Job: close the left flank of a toy buggy's roll cage below the driver's window. Datum is mid-wheelbase on the ground, x forward, y left, z up, all in mm.

The frame to cover has 3.4 mm bars with corners, in x and z, at (−51, 106), (−27, 82.4), (27, 83) and (49, 109.4). The window above z 108 stays open at mid-length, and the chassis flange below ends at z 77.6.

Five bosses, 4.1 across, face straight out to the left and are piloted for 1.7 mm screws with 3.2 mm heads. Their faces are at (−46, 36.7, 104), (−1.2, 39.7, 103.8), (−26, 39.7, 82.6), (26, 39.7, 83.4) and (49, 33.8, 108.4).

Children pick the car up by its flanks. The cut edge is seen and should look thin. 100,000 a year.

Three bosses share one plane, and the two outer ones stand 3 and 5.9 mm further in. So the panel is flat in the middle and bends in by 8.5° toward the tail and 15° toward the nose, over radii of 30 and 12 mm. Bends that slight come out of one press tool.

It is 0.5 mm aluminium 5052-H32: thin at the edge, and a hard grip dents it without cracking it. The outline is 102 mm long and 31 high, over its rounded corners. It laps the frame's bars and keeps 2.5 mm above the chassis flange.

The outer bosses face straight sideways while the sheet there is at an angle. A flat seat, 3.8 mm across, is pressed in at each of them, so that head, sheet and boss meet squarely. The middle three need none. All five holes are 2.0 mm.

Straight from the press the edge isn't safe to grip: one corner is barely rounded and the other carries a sharp burr, just where children's fingers go. So the panel is tumbled after the press and before any paint, which takes off the burr and rounds both corners to 0.15 mm all the way round. The program leaves the edge square, with no radius at all, and calls for the tumbling in a comment; the panel's drawing must carry the same note before any panel is made. Between the two radii 0.2 mm of the sheet stays flat, and the edge still looks thin.

The part in FreeCAD (millimetres):

```python
"""Left panel."""

import math
import FreeCAD as App
import Part
from FreeCAD import Vector

SMALL_CLEAR = 2.0
X, Y, Z = Vector(1, 0, 0), Vector(0, 1, 0), Vector(0, 0, 1)
SHEET = 0.5
SIDE_SCREWS = [(-46, 37.2, 104), (-1.2, 40.2, 103.8), (-26, 40.2, 82.6), (26, 40.2, 83.4), (49, 34.3, 108.4)]


def outline(points, inset=0.0):
    """A face on XY through corners (x, y) or (x, y, radius), drawn in by inset."""
    if sum(a[0] * b[1] - a[1] * b[0] for a, b in zip(points, [*points[1:], points[0]])) < 0:
        points = points[::-1]
    runs = []
    for before, here, after in zip([points[-1], *points], points, [*points[1:], points[0]]):
        corner = Vector(*here[:2])
        into = (corner - Vector(*before[:2])).normalize()
        onward = (Vector(*after[:2]) - corner).normalize()
        place = corner + Z.cross(into + onward) * (inset / (1 + into.dot(onward)))
        radius = max(here[2] - math.copysign(1, into.cross(onward).z) * inset, 0.3) if len(here) > 2 else 0
        half = into.getAngle(onward) / 2
        reach = radius * math.tan(half)
        start, end = place - into * reach, place + onward * reach
        chord = (start + end) * 0.5
        middle = chord + (place - chord) * (math.cos(half) / (1 + math.cos(half)))
        runs.append((start, middle, end))
    edges = []
    for (start, middle, end), (following, _, _) in zip(runs, [*runs[1:], runs[0]]):
        if (end - start).Length > 1e-6:
            edges.append(Part.Arc(start, middle, end).toShape())
        edges.append(Part.LineSegment(end, following).toShape())
    return Part.Face(Part.Wire(edges))


def along_y(points, y0, y1):
    """An outline (x, z), extruded from y0 to y1."""
    face = outline(points)
    face.Placement = App.Placement(Vector(0, y0, 0), App.Rotation(X, 90))
    return face.extrude(Y * (y1 - y0))


SIDE_PLAN = [(-62, 35.4), (-30, 40.2, 30), (30, 40.2, 12), (60, 32.2)]
SIDE_TRIM = [(-53.6, 107.6, 2), (-27.6, 80.1, 3), (29.4, 80.6, 3), (54, 111.6, 2), (27, 108, 30)]


def panel_form(inset=0.0):
    """All that lies under a panel's outer skin, or with inset under its inner one; a flat seat is pressed in under each screw head on a slope."""
    flat = 1.9 + inset / 3
    face = outline([*SIDE_PLAN, (60, 20), (-62, 20)], inset)
    face.translate(Z * 72)
    form = face.extrude(Z * (120 - 72))
    for seat in (SIDE_SCREWS[0], SIDE_SCREWS[-1]):
        form = form.cut(Part.makeCone(flat, flat + 4, 3, Vector(*seat) - Y * inset, Y))
    return form


trim = along_y(SIDE_TRIM, 28, 45)

outer, inner = panel_form(), panel_form(SHEET)
panel = outer.common(trim)  # the cut edge is drawn square: tumble the panel after the press and before any paint, to take off the burr and round both corners to 0.15 all the way round
panel = panel.cut(inner)
for seat in SIDE_SCREWS:
    panel = panel.cut(Part.makeCylinder(SMALL_CLEAR / 2, 3, Vector(*seat) + Y, Y * -1))

result = panel.removeSplitter()
Part.show(result)
```
